Body of a 1U power distribution unit; most other parts fix to it. Millimetres: x from centre, y behind front face, z above underside.

- Outside 440x365; lid seats at z 42.4, M3 at y 7.5 (x -180/-59/71/180), y 357.5 (x 180/59/-71/-180), x ±212.5 (y 64/182.5/301).
- Snap-in outlets, front and rear: 24x25 openings, walls 1.2-1.6, x -76.5 ±17.78/53.34/88.9/124.46, z 26; 3 mm lamps at z 6.
- Front (x,z): card mouth 52x23 (107,26), M3 clearance (71.5,16.5/26), (142.5,26/35.5); pinhole (102,6); display windows 26.2x20.2 (178.5,23), 5.6x10.8 (197.8,18), M3 posts (155.5/210.5,23).
- Rear, z 21.8: cord grip 19x17.5 (x 108), inlet 32.5x25 (x 160), cord-tie anchor (x 188), M4 (x 204).
- Sides: M4, y 30/210, z 11.8/31.8.
- Floor M3 posts, y:x: 19:92/112; 54:-188.68/-117.56/-46.44/24.68; 105.5:-186.5/-76.5/33.5; 127:-55/25/105/185; 199:-11/47/83/141; 248:-5/135; 259.5:-186.5/-76.5/33.5; 311:-177.68/-106.56/-35.44/35.68. M4 studs (x,y): (132,335), (198,305), (-125,182.5).
- Cord pull 156 N; 4,000 yearly.

Nearly every interface is a hole in a flat wall, so the pan is one sheet of 1.2 mm DC01, punched on a turret and folded on a brake. Powder coat brings the wall to about 1.34 mm, inside the snap-in range.

All bends have an outside radius of 2. The front and rear walls lap the ends of the side walls, with a gap of 0.3 for folding. Flanges 13 wide turn inward at the top to carry the lid's nuts. Those on the sides run only from y 56 to 309, because the brake's punch stands between the side walls when the front and rear are folded.

Holes of 4.2 take clinched M3 hardware, those of 5.4 the M4 nuts and those of 4 the M4 studs, so no thread is cut in thin sheet. It goes in before the coating, with threads and earth seats masked. The tie anchor is a bridge lanced from the rear wall, 4 wide and 3 proud, with 1.8 under it for a tie. Three notches, 30 wide, interrupt the lower front edge.

CAD program (CadQuery, mm):

```python
"""Pan."""

import math

import cadquery as cq

WIDTH, DEPTH, HEIGHT = 440, 365, 43.6
T = 1.2
BEND = 2
R = BEND - T
PAN_H, MID_Z = HEIGHT - T, HEIGHT / 2
FLANGE, CORNER_GAP = 13, 0.3
FLANGE_FROM, FLANGE_RELIEF = 56, 2  # the side flanges stop short of the brake's punch
M4 = 4
M3_CLEAR = 3.4
M3_CLINCH, M4_CLINCH = 4.2, 5.4  # holes for clinch nuts
NOTCH_XS, NOTCH_W, NOTCH_H = (-125, 16, 157), 30, 3
SCREW_IN, SCREW_XS, SCREW_PITCH = 7.5, (-180, -59, 71, 180), 118.5
RIM_SCREWS = [(x, SCREW_IN) for x in SCREW_XS] + [(-x, DEPTH - SCREW_IN) for x in SCREW_XS]
RIM_SCREWS += [(s * (WIDTH / 2 - SCREW_IN), DEPTH / 2 + k * SCREW_PITCH) for s in (-1, 1) for k in (-1, 0, 1)]
EAR_SCREWS = [(y, z) for y in (30, 210) for z in (-10, 10)]  # their tips stand clear of live wires and copper
OUTLET_PITCH, ROW_X, OUTLET_Z = 35.56, -76.5, 26.5
OUTLET_XS = [(i - 3.5) * OUTLET_PITCH for i in range(8)]
OUTLET_CUT = (24, 25)
OUTLET_DROP = 0.5
LIVE = (5.5, -9.5)
LAMP_D = 3.2
LAMP_Z = 6
SLOT_X, SLOT_Z, SLOT_SCREW_X, SLOT_SCREW_Z = 107, 26, 35.5, 9.5
BLANK_SCREWS = [(-SLOT_SCREW_X, -SLOT_SCREW_Z), (SLOT_SCREW_X, SLOT_SCREW_Z)]
CAGE_SCREWS = [(-SLOT_SCREW_X, 0), (SLOT_SCREW_X, 0)]
PINHOLE = (102, LAMP_Z)
CAGE_IN = 52
MOUTH_H = 23
METER_X = 183
METER_Z = 23
DIGITS_X = -4.5
DIGITS = (25, 19)
LAMPS_AT = (14.8, -5)
LAMPS = (4.4, 9.6)
PAN_WINDOWS = [(at, (w + 1.2, h + 1.2)) for at, (w, h) in (((DIGITS_X, 0), DIGITS), (LAMPS_AT, LAMPS))]
CORD_AT = (108, MID_Z)
RELIEF_D, RELIEF_FLATS = 19, 17.5
INLET_AT = (160, MID_Z)
INLET_CUT = (32.5, 25)
LUG_AT = (204, MID_Z)
BRIDGE_AT, BRIDGE_L, BRIDGE_W, BRIDGE_H = (188, MID_Z), 18, 4, 3  # the detachable cord is looped back and tied to it
STANDOFF_D = 4.2
COIL_Y = 52
RELAY_XS = [x - LIVE[0] for x in OUTLET_XS]
RELAY_HOLES = [(x + OUTLET_PITCH / 2, COIL_Y + 2) for x in RELAY_XS[::2]] + [(k * 110, 105.5) for k in (-1, 0, 1)]
TRANSFER_AT = (65, 199)
FEED_X = 76
TRANSFER_HOLES = [(s * x, y) for s in (-1, 1) for x, y in ((120, -72), (40, -72), (FEED_X, 0), (18, 0), (70, 49))]
METER_HOLES = [(-27.5, 0), (27.5, 0)]
RESET_HOLES = [(-10, 19), (10, 19)]
STANDOFFS = [(ROW_X + x, y) for x, y in RELAY_HOLES] + [(ROW_X - x, DEPTH - y) for x, y in RELAY_HOLES]
STANDOFFS += [(TRANSFER_AT[0] + x, TRANSFER_AT[1] + y) for x, y in TRANSFER_HOLES]
LOW_STANDOFFS = [(PINHOLE[0] + x, y) for x, y in RESET_HOLES]
STUDS = [(132, 335), (198, 305), (-125, DEPTH / 2)]


def pan_section(span, length):
    outside = cq.Workplane().box(span, length, PAN_H).edges("|Y").fillet(BEND)
    inside = cq.Workplane().box(span - 2 * T, length, PAN_H - 2 * T).edges("|Y").fillet(R)
    mouth = cq.Workplane(origin=(0, 0, PAN_H / 2)).box(span - 2 * FLANGE, length, 2 * BEND)
    return outside.cut(inside).cut(mouth).translate((0, 0, PAN_H / 2))


# Front and rear walls lap the ends of the side walls.
pan = pan_section(DEPTH, WIDTH).rotate((0, 0, 0), (0, 0, 1), 90)
pan = pan.cut(cq.Workplane().rarray(WIDTH, 1, 2, 1).box(2 * BEND, DEPTH, 2 * BEND))
pan = pan.union(pan_section(WIDTH, DEPTH - 2 * FLANGE_FROM))
top = cq.Workplane(origin=(0, 0, PAN_H - BEND)).box(2 * WIDTH, 2 * DEPTH, 2 * BEND, centered=(True, True, False))
pan = pan.union(pan_section(WIDTH, DEPTH - 2 * BEND).cut(top))
pan = pan.union(
    cq.Workplane(origin=(0, 0, PAN_H / 2))
    .rarray(WIDTH - T, 1, 2, 1)
    .box(T, DEPTH - 2 * (T + CORNER_GAP), PAN_H - 2 * BEND)
)
start, end = FLANGE + CORNER_GAP, FLANGE_FROM - FLANGE_RELIEF
pan = pan.union(
    cq.Workplane(origin=(0, 0, PAN_H - BEND))
    .rarray(WIDTH - T, DEPTH - start - end, 2, 2)
    .box(T, end - start, BEND, centered=(True, True, False))
)
pan = pan.translate((0, DEPTH / 2, 0))
pan = pan.cut(cq.Workplane().pushPoints([(x, 0) for x in NOTCH_XS]).box(NOTCH_W, 2 * BEND, 2 * NOTCH_H))

# Outlets and their lamps, through the front and rear walls
outlets = (
    cq.Workplane("XZ")
    .pushPoints([(ROW_X + x, OUTLET_Z - OUTLET_DROP) for x in OUTLET_XS])
    .rect(*OUTLET_CUT)
    .pushPoints([(ROW_X + x, LAMP_Z) for x in OUTLET_XS])
    .circle(LAMP_D / 2)
    .extrude(-DEPTH)
)
pan = pan.cut(outlets)

# Front wall
front = (
    cq.Workplane("XZ")
    .pushPoints([PINHOLE])
    .circle(LAMP_D / 2)
    .pushPoints([(SLOT_X, SLOT_Z)])
    .rect(CAGE_IN, MOUTH_H)
    .pushPoints([(SLOT_X + x, SLOT_Z + z) for x, z in BLANK_SCREWS + CAGE_SCREWS])
    .circle(M3_CLEAR / 2)
    .pushPoints([(METER_X + x, METER_Z + z) for x, z in METER_HOLES])
    .circle(STANDOFF_D / 2)
)
for (x, z), size in PAN_WINDOWS:
    front = front.pushPoints([(METER_X + x, METER_Z + z)]).rect(*size)
pan = pan.cut(front.extrude(T, both=True))

# Rear wall
rear = (
    cq.Workplane("XZ", origin=(0, DEPTH, 0))
    .pushPoints([INLET_AT])
    .rect(*INLET_CUT)
    .pushPoints([LUG_AT])
    .circle(M4_CLINCH / 2)
    .pushPoints([BRIDGE_AT])
    .rect(BRIDGE_W, BRIDGE_L)
    .extrude(T, both=True)
)
pan = pan.cut(rear)
r, h = RELIEF_D / 2, RELIEF_FLATS / 2
flat = math.sqrt(r**2 - h**2)
relief = (
    cq.Workplane("XZ", origin=(CORD_AT[0], DEPTH, CORD_AT[1]))
    .moveTo(-flat, -h)
    .lineTo(flat, -h)
    .threePointArc((r, 0), (flat, h))
    .lineTo(-flat, h)
    .threePointArc((-r, 0), (-flat, -h))
    .close()
    .extrude(T, both=True)
)
pan = pan.cut(relief)

# Side walls, rim and floor
ears = (
    cq.Workplane("YZ")
    .pushPoints([(y, MID_Z + z) for y, z in EAR_SCREWS])
    .circle(M4_CLINCH / 2)
    .extrude(WIDTH / 2, both=True)
)
rim = cq.Workplane(origin=(0, 0, PAN_H)).pushPoints(RIM_SCREWS).circle(M3_CLINCH / 2).extrude(T, both=True)
floor = (
    cq.Workplane()
    .pushPoints(STANDOFFS + LOW_STANDOFFS)
    .circle(STANDOFF_D / 2)
    .pushPoints(STUDS)
    .circle(M4 / 2)
    .extrude(T, both=True)
)
pan = pan.cut(ears).cut(rim).cut(floor)

# Bridge
foot, crest = BRIDGE_L / 2, BRIDGE_L / 2 - BRIDGE_H
bridge = (
    cq.Workplane("YZ", origin=(BRIDGE_AT[0], DEPTH, BRIDGE_AT[1]))
    .polyline(
        [
            (-T, -foot),
            (0, -foot),
            (BRIDGE_H, -crest),
            (BRIDGE_H, crest),
            (0, foot),
            (-T, foot),
            (BRIDGE_H - T, crest),
            (BRIDGE_H - T, -crest),
        ]
    )
    .close()
    .extrude(BRIDGE_W / 2, both=True)
)

result = pan.union(bridge)
```
